- Shields a servo arm that sticks out through a flat cover on an aircraft's wing or fin, and smooths the air round it.
- Datum: on the cover's outer face, in the arm's plane, level with its pivot; y aft, z outward.
- The arm turns about a point 5.2 mm inside the face. Its eye stands at z 10.8 in the middle and swings up to 35° each way. A 6 mm washer sits on the eye.
- A 1.5 mm pushrod runs 4 mm to one side of the arm's plane and leaves aft, to a horn 55 mm behind the arm.
- The flat cover reaches from y −33 to y 19. The edge of the nearest screw head is 13.5 mm to one side, at y 15.
- Air at 16 m/s from ahead, along y on the wing; on the fin, where the cover follows the raked rudder hinge, 23° to one side of y. Knocks in grass.
- Three per aircraft: 300 a year.

With the eye at z 10.8 and its washer reaching 3 mm further, the hood must clear 13.8 mm. It is 17 mm high with a 1 mm wall, which leaves about 2 mm over the washer. Toward the open back the wall thins, to 0.7 mm at the top of the edge.

The shape is half a teardrop, 43 mm long from y −26.3, where its very tip is left off, to y 17: rounded toward the air and cut off square behind. The open back lets the pushrod out at any angle of the arm. At 18.6 mm wide it covers the rod beside the arm and still leaves 4 mm to the nearest screw head, so a screwdriver reaches the screw.

The foot is flat and sits on the cover, where it is glued. I print the hood in PA12, which bends under a knock where a brittle shell would crack. At 300 small pieces a year, many fit in one print run and no tool is needed.

The model, in CadQuery:

```python
"""Arm hood."""

import math
import cadquery as cq

HOOD = (-27, 17, 9.3, 17)  # front, back, half width, height


def sin(a):
    return math.sin(math.radians(a))


def cos(a):
    return math.cos(math.radians(a))


def blister(front, back, half, height, wall=0.0):
    """Half a teardrop on z = 0, cut off square at its back."""
    sections = []
    for k in range(1, 12):
        u = (k / 11) ** 1.7
        f = math.sqrt(1 - (1 - u / 0.55) ** 2) if u < 0.55 else 1 - 0.5 * (u - 0.55) ** 2
        y = front + wall + (back - front - wall + bool(wall)) * u
        a, b = (half - wall) * f, (height - wall) * f
        points = [
            cq.Vector(a * math.copysign(abs(cos(t)) ** 0.8, cos(t)), y, b * abs(sin(t)) ** 0.8)
            for t in (0, 15, 40, 65, 90, 115, 140, 165, 180)
        ]
        points = [cq.Vector(a, y, -3 - wall), *points, cq.Vector(-a, y, -3 - wall)]
        arch = cq.Edge.makeSpline(points, parameters=[-1.5, *range(9), 9.5])
        sections.append(cq.Wire.assembleEdges([arch, cq.Edge.makeLine(points[-1], points[0])]))
    return cq.Workplane(obj=cq.Solid.makeLoft(sections))


upper_half = cq.Workplane("XY").box(100, 100, 50, centered=(True, True, False))

result = blister(*HOOD).cut(blister(*HOOD, 1)).intersect(upper_half)
```
